- Fixed axle of a hub-motor wheel on a floor-scrubbing robot; 2,000 a year.
- Datum: outboard face of the suspension arm, outboard positive.
- Arm: 15 mm plate from -15 to 0, hole 14.2 mm with flats 12.2 mm apart at top and bottom. Behind it a 2.5 mm washer and an M12 x 1.25 nut, 14.4 mm high.
- Shaft seal for 17 mm from 2 to 9.
- Bearings 17 x 35 x 10 at 10 to 20 and 72 to 82; their inner rings slide on.
- Stator bore 20 mm from 40 to 51, brake bore 20 mm from 55 to 69; both pressed on and must not turn.
- The hub closes at 83.8.
- A 6 mm cable runs from the inboard end to the space between inner bearing and stator, uncut. A rubber cable seal, 8 mm outside and 4 mm long, is glued into the inboard end round it, from -34 to -30.
- Wheel load 250 N, knocks of 750 N, 40 mm outboard of the datum. Motor torque 12 N m peak.
- Wet floors outside the seal.

The cable decides the form: it can't pass the bearings outside, so the axle is hollow. A 6.5 mm bore runs in from the inboard end and meets an 8 mm wide milled slot ahead of the stator.

I turn it from bar of stainless steel 1.4057, quenched and tempered to QT800. The journals are ground for the sliding inner rings, and the 20 mm seats are knurled to grip stator and brake.

Bare C45 doesn't suit the wet floors: it rusts from the arm up to the seal's lip, and the pits then wear the lip and let water into the hub. The stainless steel is also stronger: its yield strength is at least 600 MPa, against about 305 MPa for normalised C45.

The weakest place in bending is the 14 mm shank at the arm. With its flats and bore it has a section modulus of about 233 mm³, so a 750 N knock gives 750 x 40 / 233 = 129 MPa. The flats, 12 mm apart, pass the motor's torque to the arm, so the nut needn't hold it by friction.

The nut loads the 10.2 mm thread relief, where 48 mm² of steel remain round the bore. At 25 N m it pulls about 10.4 kN, or 215 MPa. The same pull adds 94 MPa in the shank.

The part in CadQuery (millimetres):

```python
"""Axle, of stainless steel 1.4057, QT800. z is its axis and points outboard, x points up; the arm's outboard face, the brief's datum, lies at z = -16."""

import cadquery as cq

DRUM_LIP = 4
DRUM_FLOOR = 56
STATOR_HUB = (24, 35)
MOTOR_END = 39
HUB_BEARING = (17, 35, 10)
BEARING_FIT = -0.011
AXLE_FLATS, AXLE_SHOULDER, AXLE_NECK, AXLE_END, AXLE_BORE, STATOR_SEAT = 12, -16, -30.5, -50, 6.5, 20
AXLE_SHANK = 14
AXLE_RELIEF = 10.2
LEAD_BUSH = (8, 4)
AXLE_SLOT, AXLE_SLOT_W, AXLE_SLOT_FLOOR, AXLE_BORE_END = (9.5, 19), 8, -3.5, 11  # the whole 6 mm cable leaves by this slot, on a bend of R18


def axle_profile(stock=0):
    """stock is left on both journals for grinding; the seats of stator and brake are knurled."""
    r, shank, seat, end = (HUB_BEARING[0] + BEARING_FIT) / 2 + stock, AXLE_SHANK / 2, STATOR_SEAT / 2, DRUM_FLOOR + HUB_BEARING[2]
    return [(0, AXLE_END), (5.2, AXLE_END), (6, AXLE_END + 0.8), (6, AXLE_NECK), (shank - 0.5, AXLE_NECK), (shank, AXLE_NECK + 0.5), (shank, AXLE_SHOULDER),
            (8.2, AXLE_SHOULDER), (r, AXLE_SHOULDER + 1 + 3 * stock), (r, DRUM_LIP), (seat - 0.5, DRUM_LIP), (seat, DRUM_LIP + 1), (seat, STATOR_HUB[1]),
            (11, STATOR_HUB[1]), (11, MOTOR_END), (seat, MOTOR_END), (seat, DRUM_FLOOR - 0.5), (seat - 0.5, DRUM_FLOOR), (r, DRUM_FLOOR), (r, end - 0.6 - stock), (7.9, end), (0, end)]


axle = cq.Workplane("XZ").polyline(axle_profile()).close().revolve(360, (0, 0, 0), (0, 1, 0))

# relief of the M12 x 1.25 thread
axle = axle.cut(cq.Workplane("XY").workplane(offset=AXLE_NECK - 2).circle(7).circle(AXLE_RELIEF / 2).extrude(2))

for side in (1, -1):
    flat = (
        cq.Workplane("XY")
        .box(12 - AXLE_FLATS / 2, 24, AXLE_SHOULDER - AXLE_NECK, centered=(True, True, False))
        .translate((side * (12 + AXLE_FLATS / 2) / 2, 0, AXLE_NECK))
    )
    axle = axle.cut(flat)

# the leads run through the axle
inner_end = cq.Workplane("XY").workplane(offset=AXLE_END)
axle = axle.cut(inner_end.circle(AXLE_BORE / 2).extrude(AXLE_BORE_END - AXLE_END))
axle = axle.cut(inner_end.circle(LEAD_BUSH[0] / 2).extrude(LEAD_BUSH[1]))

slot = (
    cq.Workplane("YZ")
    .workplane(offset=AXLE_SLOT_FLOOR)
    .center(0, sum(AXLE_SLOT) / 2)
    .slot2D(AXLE_SLOT[1] - AXLE_SLOT[0] + AXLE_SLOT_W, AXLE_SLOT_W, 90)
    .extrude(STATOR_SEAT)
)
axle = axle.cut(slot)

result = axle
```
